- Joins the two wheels of one axle to the frame of a delivery robot. 60 a year.
- Datum: centre of the underside; x along the robot, y across, z up.
- Two 20 mm wide frame sills are welded on top, centred at y ±256.5, undersides at z 40.
- Wheel clamps press from below through the tray sheet: M8 screws at y ±222 and ±252, x ±22; 5 mm dowels at y ±237, x ±26, setting toe within 0.25°.
- The screws thread into seat blocks, 63 (x) × 50 (y) × 15 mm, centred at y ±237, which must be welded in.
- A motor lead with a 13 mm plug rises at y ±185, into a 32 mm square gland boss welded above.
- Battery bearers, 20 mm square, butt against one side at y ±96, z 0 to 20.
- Kerb landing: 1,690 N upward at y ±322.
- The tray's floor is flat to y ±265.5 and may sit 1 mm off.
- Rain and salt.

The beam needs a flat underside for the clamps, an open top for seats and glands, and bending strength between the sills. A 6063-T6 channel, 70 × 40 × 2.5 mm and open upward, gives all three straight from the saw.

- The wheel acts 65.5 mm outside the sill: 1,690 × 65.5 = 111 N m. Over a modulus of about 2,050 mm³ that is 54 MPa.
- The 65 mm inside leaves 1 mm each side of the seat for its welds, so the load enters both flanges and does not hang on the web.
- The length of 528 mm ends 1.5 mm short of the tray's fold, more than the tray's play.
- The 25 mm lead holes pass the plug and leave the boss 3.5 mm of cover a side. They are drilled before the bosses are welded on.
- Screw holes of 9 mm and dowel holes of 5.1 mm are drilled after welding, so distortion does not move them. Only the web gets the 9 mm: each screw hole is drilled 6.8 mm through web and seat, opened up in the web from below, and the seat is then tapped M8. The dowels' 0.1 mm of play over 52 mm turns the toe by about 0.1°.

Welding softens 6063, so the seat area needs a drop test.

CAD program (CadQuery, mm):

```python
"""Axle beam. Its length lies along x here: the brief's y, across the robot, is this program's x."""

import cadquery as cq

CLAMP_Y = 237
CLAMP_HOLES = [(x, y) for x in (-22, 22) for y in (-15, 15)]
CLAMP_DOWELS = [(-26, 0), (26, 0)]
DOWEL_SLIP = 5.1
BEAM = (70, 528, 40, 2.5)  # channel: width, length, height, wall; 54 MPa in a loaded drop off a 100 mm kerb
CLEAR = {2.5: 2.7, 3: 3.4, 4: 4.5, 5: 5.5, 6: 6.6, 8: 9}
GLAND_Y = 185
BEAM_LEAD_HOLE = 25
BEAM_BOLTS = [(side * CLAMP_Y + y, x) for side in (-1, 1) for x, y in CLAMP_HOLES]
BEAM_DOWELS = [(side * CLAMP_Y + y, x) for side in (-1, 1) for x, y in CLAMP_DOWELS]
BEAM_GLANDS = [(-GLAND_Y, 0), (GLAND_Y, 0)]

width, length, height, wall = BEAM
channel = (
    cq.Workplane("XY")
    .box(length, width, height, centered=(True, True, False))
    .cut(
        cq.Workplane("XY", origin=(0, 0, wall))
        .box(length, width - 2 * wall, height, centered=(True, True, False))
    )
)
holes = (
    cq.Workplane("XY", origin=(0, 0, -1))
    .pushPoints(BEAM_BOLTS).circle(CLEAR[8] / 2)
    .pushPoints(BEAM_DOWELS).circle(DOWEL_SLIP / 2)
    .pushPoints(BEAM_GLANDS).circle(BEAM_LEAD_HOLE / 2)
    .extrude(wall + 2)
)

result = channel.cut(holes)
```
